At the free end of a ball screw stage, an upright plate has to hold the screw's bearing and take its thrust: 700 N in work and 1,200 N for moments, outward from the bed. It stands against the end of a bed 42 mm wide and 25 high. Measured from the bed's underside and centreline, the bed offers M5 threads at ±10, height 10, and slip holes for 3 mm dowels at ±17.5, height 8. The screw's axis is at height 43. The bearing is 22 mm across and 7 wide, stands 0.8 past the bed's end face toward the bed, and must slide while it is set; a ring, M26 x 0.5 and 1.8 thick, backs its outer ring from outside. Tooling sweeps over the plate at height 57.5, and the table below must not be touched. We need 1,500 a year for dry indoor use.

The thrust acts 33 mm above the screws, so bending at the foot sets the thickness. In 8 mm 6061-T6, the 24 mm left between and beside the screw counterbores sees 1,200 x 33 / (24 x 8² / 6) = 155 MPa at peak, of 276. The 8 mm also equals the bearing's 6.2 mm inside the plate plus the 1.8 mm ring, which ends flush.

The plate is milled, 42 x 57 mm. It starts 0.2 above the table and ends at 57.2, just under the tooling. That leaves only 1.2 mm of wall above the ring's thread, the thinnest place.

The bearing's seat is bored to 22.01 so that the outer ring slides. The thread is 2.3 deep, with 1 mm of run-out behind it. Seat and dowel holes are cut in one holding, because the dowels place the screw's axis. The dowels press into 2.98 mm holes, and the M5 heads sink into 5.2 mm counterbores. Black anodising follows, with the seat, the ring's thread and the dowel holes plugged: a coat 0.01 mm thick would close the seat by about 0.01, to 22.00, and the outer ring could stick.

The model, in build123d:

```python
"""End plate. Lies on its outer face; y is the height above the bed's underside."""

import math
from build123d import *

AXIS_Z = 43  # screw and motor axis
EDGE = 0.3  # broken edges and hole mouths
DRILL_POINT = 140
CLEAR = {2: 2.2, 3: 3.4, 5: 5.3}
PIN_PRESS_D = 2.98
PORT_Y = 10
PORT_Z = 10
DOWEL_Y = 17.5
DOWEL_Z = 8
PLATE_T = 8
END_W, END_H = 42, 57
PLATE_LIFT = 0.2  # the bed stands on the host's table and the plates stay off it
PLATE_SINK_D, PLATE_SINK = 9, 5.2  # counterbores of the M5 plate screws
BEARING_SEAT_D = 22.01  # 708A bearing, H7: its outer ring slides as the preload is set
RING_D = 26
RING_PITCH = 0.5
RING_THREAD, RING_POCKET = 2.3, 3.3  # depths of its thread in the plate, and of the thread's run-out
PORTS = [(side * PORT_Y, PORT_Z) for side in (-1, 1)]
DOWELS = [(side * DOWEL_Y, DOWEL_Z) for side in (-1, 1)]


def facing(origin, normal):
    """A place whose z is the outward normal of a face."""
    return Plane(origin, z_dir=normal).location


def hole(*steps, mouth=EDGE, point=False):
    """The room of a hole that runs down from z = 0 through steps of (diameter, depth), with a chamfered mouth."""
    outline, top = [(0, 0), (steps[0][0] / 2 + mouth, 0)], mouth
    for d, depth in steps:
        outline += [(d / 2, -top), (d / 2, -depth)]
        top = depth
    tip = d / 2 / math.tan(math.radians(DRILL_POINT / 2)) if point else 0
    with BuildPart(mode=Mode.PRIVATE) as room:
        with BuildSketch(Plane.XZ):
            Polygon(*dict.fromkeys(outline), (0, -depth - tip), align=None)
        revolve(axis=Axis.Z)
    return room.part


pocket = hole((RING_D, RING_THREAD), (RING_D - RING_PITCH, RING_POCKET), mouth=0)
seat = hole((BEARING_SEAT_D, PLATE_T - RING_POCKET))
screw_hole = hole((PLATE_SINK_D, PLATE_SINK), (CLEAR[5], PLATE_T))
dowel_hole = hole((PIN_PRESS_D, PLATE_T))
with BuildPart() as plate:
    with BuildSketch(), Locations((0, PLATE_LIFT)):
        Rectangle(END_W, END_H, align=(Align.CENTER, Align.MIN))
    extrude(amount=PLATE_T)
    chamfer(plate.edges().filter_by(Plane.XY), EDGE)
    with Locations(facing((0, AXIS_Z, 0), (0, 0, -1))):
        add(pocket, mode=Mode.SUBTRACT)
    with Locations(facing((0, AXIS_Z, RING_POCKET), (0, 0, -1))):
        add(seat, mode=Mode.SUBTRACT)
    with Locations(*[facing((x, y, 0), (0, 0, -1)) for x, y in PORTS]):
        add(screw_hole, mode=Mode.SUBTRACT)
    with Locations(*[facing((x, y, 0), (0, 0, -1)) for x, y in DOWELS]):
        add(dowel_hole, mode=Mode.SUBTRACT)

result = plate.part
```
